Datum is the robot arm's axis; sizes in mm. This plate closes the arm's half of a welded frame and carries arm and cabinet. Frame beams, 100 wide, are centred on x = −503, −200, 200, 827 and y = −1,187, 1,633. The next plate starts at x = 827; skirts start at x = −558 and y = −1,232, 1,678.

Arm: sole plate 320 square, 90 harness hole, M16 threads through the sole on a 260 square, 2.5 kN m peak tilting moment. Cabinet, 120 kg: M10 screws at x = −410, −10 and y = 946, 1,414, reaching 11 deep; cable opening 120 × 300 at (−100, 1,180); gland nut 37 across at (−60, 1,380); M6 earth screw at (−220, 1,050).

A 10 mm hexagon key must reach feet at (−503, −1,187), (−503, 1,633) and (±200, 0); M20 eyes reach threads below at (−414, −1,092) and (−414, 1,538). Fitters walk on it. 40 a year, indoors.

The thickness follows from the cabinet's screws. They reach 11 mm deep, so 12 mm S235 plate takes M10 threads directly and needs no nuts under a closed frame. It is also stiff enough to walk on: 1 kN in the middle of the widest gap, 527 mm, bends a 300 mm strip by about 0.3 mm at 18 MPa.

The arm hardly loads the plate in bending. Its 320 mm sole plate bridges the 300 mm gap between the beams at x = ±200, so the tilting moment goes into the beams.

Laser cutting makes the outline and all openings in one go, and the threads are tapped in a jig. Openings are 20 mm under the M16 threads, 22 mm for keys and lifting eyes, and 50 mm round the gland nut. The edge at x = 827 lies on the middle of a beam, which leaves 50 mm of bearing for each plate.

The part in CadQuery (millimetres):

```python
"""Arm deck. x and y start from the middle of the whole frame, so the arm's axis stands at ARM_AT, (-997, -223); z = 0 is the plate's underside."""

import cadquery as cq


def corners(wide, high, about=(0, 0)):
    return [(about[0] + u * wide / 2, about[1] + v * high / 2) for u in (-1, 1) for v in (-1, 1)]


def moved_by(points, to):
    return [(p[0] + to[0], p[1] + to[1]) for p in points]


ARM_AT = (-997, -223)
FOOT_BOLTS = corners(260, 260)
SOLE_BORE = 90

PLINTH_SIZE, PLINTH_ROUND, PLINTH_LIP = (3200, 3000), 30, 15
PLINTH_DECK, PLINTH_SEAM, PLINTH_RAILS = 12, -170, 1410
PLINTH_JOISTS = (-1500, -1197, -797)
PLINTH_BEAM, PLINTH_PAD = 100, 90  # widths
DECK_HALF = [s / 2 - PLINTH_ROUND - PLINTH_LIP for s in PLINTH_SIZE]

FOOT_WAY = 22  # set from above, by a long key through deck and beam
FEET = [(PLINTH_JOISTS[0], -PLINTH_RAILS), (PLINTH_JOISTS[0], PLINTH_RAILS), *[(x, ARM_AT[1]) for x in PLINTH_JOISTS[1:]]]
LIFTS = [(PLINTH_JOISTS[0] + (PLINTH_BEAM + PLINTH_PAD - 12) / 2, side * (PLINTH_RAILS - (PLINTH_BEAM + PLINTH_PAD) / 2))
         for side in (-1, 1)]

CABINET_AT = (-1207, 957)
CABINET_BOLTS = corners(400, 468)
CABINET_INLET, CABINET_INLET_AT = (120, 300, 20), (110, 0)  # inlet's width, height and corner radius
CABINET_MAINS = (150, 200)
CABINET_DECK_EARTH = (-10, -130)

inlet = (
    cq.Workplane("XY")
    .box(CABINET_INLET[0], CABINET_INLET[1], PLINTH_DECK, centered=(True, True, False))
    .edges("|Z")
    .fillet(CABINET_INLET[2])
    .translate((CABINET_AT[0] + CABINET_INLET_AT[0], CABINET_AT[1] + CABINET_INLET_AT[1], 0))
)

result = (
    cq.Workplane("XY", origin=(0, 0, PLINTH_DECK))
    .moveTo((PLINTH_SEAM - DECK_HALF[0]) / 2, 0)
    .rect(PLINTH_SEAM + DECK_HALF[0], 2 * DECK_HALF[1])
    .extrude(-PLINTH_DECK)
    .pushPoints([ARM_AT])
    .hole(SOLE_BORE)
    .pushPoints(moved_by([CABINET_MAINS], CABINET_AT))
    .hole(50)
    .pushPoints(FEET + LIFTS)
    .hole(FOOT_WAY)
    .pushPoints(moved_by(FOOT_BOLTS, ARM_AT))
    .hole(20)
    .pushPoints(moved_by(CABINET_BOLTS, CABINET_AT))
    .hole(10)
    .pushPoints(moved_by([CABINET_DECK_EARTH], CABINET_AT))
    .hole(6)
    .cut(inlet)
)
```
